- Holds one side of a small pilot's camera in the nose of a quadcopter and shields its lens. Two per aircraft, 10,000 a year.
- Datum: x forward from the aircraft's centre, height from the lower deck's top face, in mm.
- Lower deck: 3 thick, slot 12.2 × 2.2 centred at x = 84.5.
- Roof: underside at height 25, 2 thick, slots 2.2 wide centred at x = 58.7 (3.6 long) and x = 84.5 (6.2 long). In line with the plate it ends at x = 94.1.
- Camera: 19 wide, pivot at x = 88, height 12.35, with an M2 thread 4 deep in each side. The lens reaches 17 ahead of the pivot when level; the rim of its head is 17.8 from the pivot.
- The pilot tilts it by hand from level to 40° up; it must then stay there under vibration.
- Screws available: M2 × 6, with spring washers 0.5 thick.
- Expect nose-first crashes into grass and branches.

The slots settle the thickness: 2 mm sheet with 0.1 mm of play on each side. Laser-cut 7075-T6 resists bending when the nose hits something.

Tabs locate the plate, and the deck and roof trap it between them, so it needs no screws of its own. Each tab is as tall as the sheet it enters and ends flush. Round reliefs of 1.2 mm beside the tab roots let the shoulders sit flat.

The camera hangs on one M2 screw through a 2.2 mm hole. After the plate and washer, an M2 × 6 leaves 3.5 mm in a 4 mm thread, so it clamps without bottoming. The spring washer keeps the plate pressed on the camera, and that friction holds the tilt.

In front the edge stays ahead of the lens at every tilt. With the camera level the lens reaches 105, and tilted 22° up it reaches 105.8. A blunt nose at x = 104.5 would stop 0.5 mm short of the first and more than 1 mm short of the second, and with the edge cut back to x = 100 at the pivot's height, a branch lying across would strike the lens first too. So the front stands upright at x = 107 from height 5 to the pivot's, then follows an arc of 19 mm radius about the pivot and slopes back to a top at height 29, as the top of the lens's rim rises to 28 at 40° of tilt. That keeps it at least 1.2 mm ahead of the rim at every tilt from level to 40°, so a flat wall or a branch lying across meets the plates first. A twig that comes in between the two plates can still reach the glass, and a very wide lens may see their edges. A window behind the camera saves weight.

The model, in CadQuery:

```python
"""Camera plate, drawn flat: x as in the aircraft, y the height over the lower deck, z the thickness. CAMERA_Z and the Z_ levels count from the ground."""

import cadquery as cq

SIDES = (1, -1)  # front and rear end of a tab
CLAMP_T, ARM_T, DECK_T, TOP_T, CHEEK_T = 3, 7, 3, 2, 2
STANDOFF_L = 25
BUTTON_HEAD = 1.65  # ISO 7380 M3: the aircraft rests on these heads
Z_CLAMP = BUTTON_HEAD
Z_ARM = Z_CLAMP + CLAMP_T
Z_DECK = Z_ARM + ARM_T
Z_BAY = Z_DECK + DECK_T
M2_HOLE = 2.2
CAMERA_X = 88
CAMERA_Z = 27
# The front keeps ahead of the lens: its 19 mm arc lies about the camera's pivot.
CHEEK_EDGE = [(72, 0, 0), (98.5, 0, 0), (107, 4, 1.5), (107, 20.2, 19), (98.2, 29, 1), (95, 29, 0.5), (94.6, STANDOFF_L, 0), (55, STANDOFF_L, 0),
              (55, 21.5, 1), (70.5, 20, 5)]
TOP_TABS, DECK_TABS = [(58.7, 3.4), (84.5, 6)], [(84.5, 12)]  # (x, length)
RELIEF_D = 1.2
CHEEK_WINDOW = [(75.5, 4, 1), (82, 4, 1), (79, 10, 1), (79, 19, 1), (75.5, 19, 1)]


def outline(corners):
    """A body of the plate's thickness from corners (x, y, radius)."""
    body = cq.Workplane("XY").polyline([c[:2] for c in corners]).close().extrude(CHEEK_T)
    for x, y, r in corners:
        if r:
            body = body.edges(cq.selectors.NearestToPointSelector((x, y, CHEEK_T / 2))).fillet(r)
    return body


def cheek_reliefs():
    """Centres of the reliefs beside the tabs' roots, and behind the top of the nose."""
    off = RELIEF_D / 4
    roots = [(x + s * (length / 2 + off), z) for tabs, z in ((TOP_TABS, STANDOFF_L + off), (DECK_TABS, -off)) for x, length in tabs for s in SIDES]
    return roots + [(CHEEK_EDGE[6][0] - off, STANDOFF_L + off)]


plate = outline(CHEEK_EDGE)
for tabs, z, high in ((TOP_TABS, STANDOFF_L + TOP_T / 2, TOP_T), (DECK_TABS, -DECK_T / 2, DECK_T)):
    for x, length in tabs:
        plate = plate.union(cq.Workplane("XY").moveTo(x, z).rect(length, high).extrude(CHEEK_T))

plate = (
    plate
    .cut(cq.Workplane("XY").pushPoints(cheek_reliefs()).circle(RELIEF_D / 2).extrude(CHEEK_T))
    .cut(outline(CHEEK_WINDOW))
    .cut(cq.Workplane("XY").moveTo(CAMERA_X, CAMERA_Z - Z_BAY).circle(M2_HOLE / 2).extrude(CHEEK_T))
)

result = plate
```
